This part is the root of a robot finger's outer segment, whose plastic body, 12 mm wide and 14 mm deep near the joint, is moulded round it. From the joint's axis, with z toward the fingertip and x toward the palm, it turns on a 3 mm pivot in two bronze bushes, 3.8 mm across, and holds a 2 mm pin at x −4.9, z −5 for a centred link 2 mm thick; beside the link, 1.3 mm off centre, a spring of 0.45 mm wire hooks onto the same pin. Two side plates leave 6.1 mm of width. A blow of 70 N can strike the pad 37.5 mm up, pushing it back, and 2,000 are needed a year for indoor use.

The blow bends the root with 70 × 37.5 = 2,600 N mm, and the joint is only 6.1 mm wide. I mill the part from 7075-T6, 6 mm thick, with its whole side outline cut in one go.

Two eyes hold the bushes and the link's pin. A tang runs 22 mm up into the plastic. At 12 mm height it is still about 4.8 mm deep.

Plastic could slide off a smooth tang, so two cross holes of 2.4 and 1.6 mm let it flow through and lock.

The slot is off centre: it reaches 1.1 mm to one side, enough for the link, and 1.65 mm to the other, where the spring's loop lies. Its floor slants, which leaves more metal where tang and eyes join.

CAD program (CadQuery, mm):

```python
"""Finger fork."""

import math
import cadquery as cq

PIN_D = 2
LEAD_IN = 0.3
BUSH_D = 3.8
LINK_T = 2
EAR_OUT = 3
EYE_R = 2.8
LINK_EYE_R = 2.4
SHEET_SIDE_PLAY = 0.1
SLOT_W = LINK_T + 2 * SHEET_SIDE_PLAY
HOOK_ROOM = 1.65
LINK_RIVET = (-4.9, -5)
FORK_TANG = [(-7.3, -5), (-7.3, 4), (-6.2, 14), (-4.6, 22), (-1.8, 22), (-1.6, 12), (1, 4), (2.8, 0)]
FORK_KEYS = [((-3.6, 9), 2.4), ((-3.8, 16), 1.6)]  # cross holes that the moulding fills
FORK_SLOT = [(-12, -12), (8, -12), (8, 5.1), (-12, -1.9)]
FORK_GAP = (-SLOT_W / 2, HOOK_ROOM)


def rim(center, radius, angle):
    """The point of a circle at this angle."""
    return (center[0] + radius * math.cos(angle), center[1] + radius * math.sin(angle))


def cross_bore(p, d, half=EAR_OUT):
    """A reamed bore across a side outline, with a lead-in at both ends."""
    r = d / 2
    return (
        cq.Workplane("XY", origin=(p[0], 0, p[1]))
        .polyline([
            (0, -half),
            (r + LEAD_IN, -half),
            (r, -half + LEAD_IN),
            (r, half - LEAD_IN),
            (r + LEAD_IN, half),
            (0, half),
        ])
        .close()
        .revolve(360, (0, 0, 0), (0, 1, 0))
    )


def finger_fork_body():
    """A fork before it is slotted and bored: eyes for the joint and for the link's pin, and a tang with its cross holes."""
    # where the tang's front edge runs into the joint's eye
    (x0, z0), (x1, z1) = FORK_TANG[-1], FORK_TANG[-2]
    dx, dz = x1 - x0, z1 - z0
    t = -2 * (x0 * dx + z0 * dz) / (dx**2 + dz**2)
    neck = (x0 + t * dx, z0 + t * dz)

    # the straight belt below the two eyes
    belt = math.atan2(LINK_RIVET[1], LINK_RIVET[0]) + math.acos((EYE_R - LINK_EYE_R) / math.hypot(*LINK_RIVET))

    body = (
        cq.Workplane("XZ")
        .polyline(FORK_TANG[:-1] + [neck])
        .threePointArc((EYE_R, 0), rim((0, 0), EYE_R, belt))
        .lineTo(*rim(LINK_RIVET, LINK_EYE_R, belt))
        .threePointArc((LINK_RIVET[0], LINK_RIVET[1] - LINK_EYE_R), FORK_TANG[0])
        .close()
        .extrude(EAR_OUT, both=True)
        .edges(cq.selectors.NearestToPointSelector((neck[0], 0, neck[1])))
        .fillet(1.5)
        .edges("|Y and >Z")
        .fillet(1)
    )
    for at, d in FORK_KEYS:
        body = body.cut(cq.Workplane("XZ").center(*at).circle(d / 2).extrude(EAR_OUT, both=True))
    return body


def make_finger_fork():
    """The slot reaches from FORK_GAP[0] to FORK_GAP[1] in y."""
    slot = (
        cq.Workplane("XZ", origin=(0, FORK_GAP[1], 0))
        .polyline(FORK_SLOT)
        .close()
        .extrude(FORK_GAP[1] - FORK_GAP[0])
    )
    return (
        finger_fork_body()
        .cut(slot)
        .cut(cross_bore((0, 0), BUSH_D))
        .cut(cross_bore(LINK_RIVET, PIN_D))
    )


result = make_finger_fork()
```
